Eight of these stand in the two frames that lift boards of concrete blocks; that makes 160 a year. Heights are from the foot.

At the foot a pawl, 12 mm thick, turns on a 12 mm pin at 35 mm, on the centre line. It reaches out toward the board and must fold up through 90 degrees. Folded, it crosses the board-side face up to 45 mm above the pin. Its boss is 32 mm in diameter. Under load its heel pushes outward with up to 3.1 kN on a block 10 mm thick, inside the foot between 10 and 22 mm. The pin takes the same force back, and 0.7 kN downward.

Two rails, 80 mm high, meet one flank, centred at 380 and 565 mm. Roller boxes or chain brackets meet the other flank; the highest ends at 605 mm. The board's edge passes 20 mm from the board-side face.

The pawl wants to be sheltered and held on both sides, so the upright is a tube around it: S235, 50 × 50 × 4 mm, sawn to 605 mm. The 42 mm inside takes the 32 mm boss.

A slot 14 mm wide runs 88 mm up from the foot, in the board-side wall only. It gives the pawl 1 mm on each side. Its straight part ends 46 mm above the pin, just over the folded pawl. The opposite wall stays whole to back the heel block.

The pin passes through both flanks in 12.2 mm holes at 35 mm. With 3.1 and 0.7 kN together, the bearing pressure is 3,180 / (2 × 4 × 12) = 33 MPa. The flanks are flat and uncut above that, ready for the rails and boxes to be welded on. The holes of a frame are lined up on one rod during welding, because its pawls turn together.

The model, in CadQuery:

```python
"""Upright."""

import cadquery as cq

FRAME_TOP = 690
FRAME_FOOT = 85
UPRIGHT, UPRIGHT_T, UPRIGHT_L = 50, 4, FRAME_TOP - FRAME_FOOT
PIVOT_Z = 120
PIVOT_HOLE = 12.2
PAWL_SLOT = (14, 88)


def box_tube(w, h, wall, length):
    """Hollow section along z, from 0."""
    bore = (
        cq.Workplane("XY")
        .rect(w - 2 * wall, h - 2 * wall)
        .extrude(length)
        .edges("|Z")
        .fillet(wall)
    )
    return (
        cq.Workplane("XY")
        .rect(w, h)
        .extrude(length)
        .edges("|Z")
        .fillet(2 * wall)
        .cut(bore)
    )


pawl_slot = (
    cq.Workplane("YZ", origin=(-UPRIGHT / 2, 0, 0))
    .slot2D(2 * PAWL_SLOT[1], PAWL_SLOT[0], 90)
    .extrude(UPRIGHT_T)
)
pivot_hole = (
    cq.Workplane("XZ", origin=(0, 0, PIVOT_Z - FRAME_FOOT))
    .circle(PIVOT_HOLE / 2)
    .extrude(UPRIGHT, both=True)
)

upright = (
    box_tube(UPRIGHT, UPRIGHT, UPRIGHT_T, UPRIGHT_L)
    .cut(pawl_slot)
    .cut(pivot_hole)
)

result = upright
```
